The left side of a benchtop analyzer needs a cover that a technician can take off while deck, front and rear panel stay on. Datum: outer skin x 0 (inward positive), front panel's edge y 0 (rearward), plinth top z 0.

- The deck's underside is at z 205.
- Posts, 20 square, stand at x 22, y 30 and 529. The rear one has M4 threads facing rearward at z 34 and 164.
- The rear panel's outer face is at y 540.5; its edge stops at x 11.
- Nuts, 8 across, hang 2 mm below the deck at x 11, y 237, 342 and 457.
- Staff reach a lamp at x 194, y 404, z 176. A cover, 160 × 110, centred at y 427, z 139, closes the way, with M4 screws 70 mm either side of its centre.
- An M4 earth stud sits at y 222, z 94.
- Hands lean on it; spills run down it.
- 500 a year.

Sheet steel, 1.5 mm, laser cut, bent and powder coated, needs no tooling of its own at this volume and can be earthed.

Top and bottom edges fold inward as 20 mm flanges, which stiffen the skin. Near the front they widen to 40 mm and fork the front post, overlapping it by 6 mm. The rear edge folds in behind the rear panel, with two 4.5 mm holes over the post's threads. So two screws hold the panel: undo them, slide it back 8 mm, and it comes away sideways from under the deck.

The top flange is notched at the three deck nuts, long enough for that slide, and both flanges are cut away round the posts.

The lamp opening is 120 × 90 with R8 corners, wide enough for a hand. The cover laps it by 20 mm at the ends, where 5.4 mm holes take clinch nuts, and by 10 mm above and below.

CAD program (build123d, mm):

```python
"""Left side panel, drawn as a right one and mirrored at the end.

In the finished part the brief's datum lies at x -360, y -252, z 76; the axes point the same way.
"""

from build123d import *

LEFT = (-1, 0, 0)
FORE = (0, -1, 0)
STANDING = (Align.CENTER, Align.CENTER, Align.MIN)
CLEAR, CLINCH, STUD_D = {3: 3.4, 4: 4.5, 6: 6.6}, {3: 4.2, 4: 5.4}, 4
HALF_W = 360
REAR = 290
CORNER_Y = -252
DECK, DECK_T = 285, 4
UNDER_DECK = DECK - DECK_T
SKIRT = 76  # lower edge of the white panels
PANEL_T = 1.5
SEAM = 0.3
POST, POST_X = 20, 338
FRONT_POST_Y, REAR_POST_Y = -222, 277
POST_SCREW_Z = (110, 240)
SIDE_TOP, SIDE_SLIDE, SIDE_FORK = UNDER_DECK - SEAM, 8, (320, -195)  # a side panel slides back to come off
DOOR_Y, DOOR_Z, DOOR_GAP = (74, 279), (91, 257), 0.8
DOOR_AXIS, DOOR_HINGE_Z, DOOR_HINGE_L = (HALF_W + 1, DOOR_Y[0] + DOOR_GAP / 2), (117, 200), 22
SWITCH_AT = (HALF_W, -187, 235)
HATCH, HATCH_AT, HATCH_LAP = (120, 90), (175, 215), (20, 10)  # the way to the lamp, in the left side
HATCH_SCREWS = [(HATCH_AT[0] + s * (HATCH[0] + HATCH_LAP[0]) / 2, HATCH_AT[1]) for s in (-1, 1)]
CHEEK_T = 20
CHEEK_X = HALF_W - CHEEK_T
CHEEK_FOOT_X, CHEEK_FOOT_Y = 349, (-15, 90, 205)
SIDE_EARTH = (-30, 170)


def level(z):
    return Plane.XY.offset(z)


def across_x(x):
    return Plane.YZ.offset(x)


def across_y(y):
    return Plane.XZ.offset(-y)


def on_x(spots, x):
    return [(x, y, z) for y, z in spots]


def aim(point, way):
    return Plane(point, z_dir=way).location


def block(xs, ys, zs, mode=Mode.ADD):
    with Locations((sum(xs) / 2, sum(ys) / 2, sum(zs) / 2)):
        Box(*(abs(b - a) for a, b in (xs, ys, zs)), mode=mode)


def boss(points, way, d, length, mode=Mode.ADD):
    with Locations(*[aim(p, way) for p in points]):
        Cylinder(d / 2, length, align=STANDING, mode=mode)


def bore(points, way, d, depth):
    boss(points, way, d, depth, Mode.SUBTRACT)


def fold(plane, path, t, length, radii=None, mode=Mode.ADD):
    """Bent sheet, t thick to the left of the path, extruded from the plane; the inside radius is t unless given."""
    points = [Vector(*p) for p in path]
    ways = [(b - a).normalized() for a, b in zip(points, points[1:])]
    lefts = [Vector(-w.Y, w.X) for w in ways]
    mitres = [lefts[0], *((a + b) / (1 + a.dot(b)) for a, b in zip(lefts, lefts[1:])), lefts[-1]]
    others = [p + m * t for p, m in zip(points, mitres)]
    with BuildSketch() as section:
        Polygon(*points, *others[::-1], align=None)
        for k in range(1, len(points) - 1):
            r = radii[k - 1] if radii else t
            outer, inner = (points[k], others[k]) if ways[k - 1].cross(ways[k]).Z > 0 else (others[k], points[k])
            for corner, radius in ((outer, r + t), (inner, r)):
                fillet(min(section.vertices(), key=lambda v: (Vector(v) - corner).length), radius)
    extrude(plane * section.sketch, length, dir=plane.z_dir, mode=mode)


side = -1

(y0, y1), (x, fork), zs = (CORNER_Y + SEAM, REAR), SIDE_FORK, (SKIRT, SIDE_TOP)
post, half = FRONT_POST_Y + POST / 2, POST / 2 + SEAM
with BuildPart() as panel:
    fold(across_y(y1 - 2 * PANEL_T), [(x, SKIRT), (HALF_W, SKIRT), (HALF_W, SIDE_TOP), (x, SIDE_TOP)], PANEL_T, y1 - 2 * PANEL_T - y0)
    for ys in ((y0, post - SIDE_SLIDE + 2), (REAR_POST_Y - POST / 2 - SIDE_SLIDE - 2, y1)):  # room for the posts
        block((x, POST_X + 12.5), ys, zs, Mode.SUBTRACT)
    block((POST_X - half, POST_X + half), (y0, post + 1), zs, Mode.SUBTRACT)
    block((x, CHEEK_X), (fork, y1), zs, Mode.SUBTRACT)
    for y in CHEEK_FOOT_Y:  # room for the deck's clinch nuts
        block((x, CHEEK_FOOT_X + 5), (y - SIDE_SLIDE - 6, y + 6), (SIDE_TOP - PANEL_T, SIDE_TOP), Mode.SUBTRACT)
    fold(level(SKIRT + 5), [(HALF_W, y1 - 10), (HALF_W, y1), (328, y1)], PANEL_T, UNDER_DECK - SKIRT - 10)
    bore([(POST_X, y1, z) for z in POST_SCREW_Z], FORE, CLEAR[4], PANEL_T)
    bore([(HALF_W, *SIDE_EARTH)], LEFT, STUD_D, PANEL_T)
    if side > 0:
        with BuildSketch(across_x(HALF_W)):
            with Locations((sum(DOOR_Y) / 2, sum(DOOR_Z) / 2)):
                RectangleRounded(DOOR_Y[1] - DOOR_Y[0], DOOR_Z[1] - DOOR_Z[0], 4)
            with Locations(*[(DOOR_AXIS[1], z) for z in DOOR_HINGE_Z]):
                Rectangle(8, DOOR_HINGE_L + 1)
            with Locations(SWITCH_AT[1:]):
                Rectangle(22.2, 30.2)  # standard 22 x 30 rocker cut-out
        extrude(amount=-PANEL_T, mode=Mode.SUBTRACT)
    else:
        with BuildSketch(across_x(HALF_W)):
            with Locations(HATCH_AT):
                RectangleRounded(*HATCH, 8)
        extrude(amount=-PANEL_T, mode=Mode.SUBTRACT)
        bore(on_x(HATCH_SCREWS, HALF_W), LEFT, CLINCH[4], PANEL_T)
        mirror(about=Plane.YZ, mode=Mode.REPLACE)

result = panel.part
```
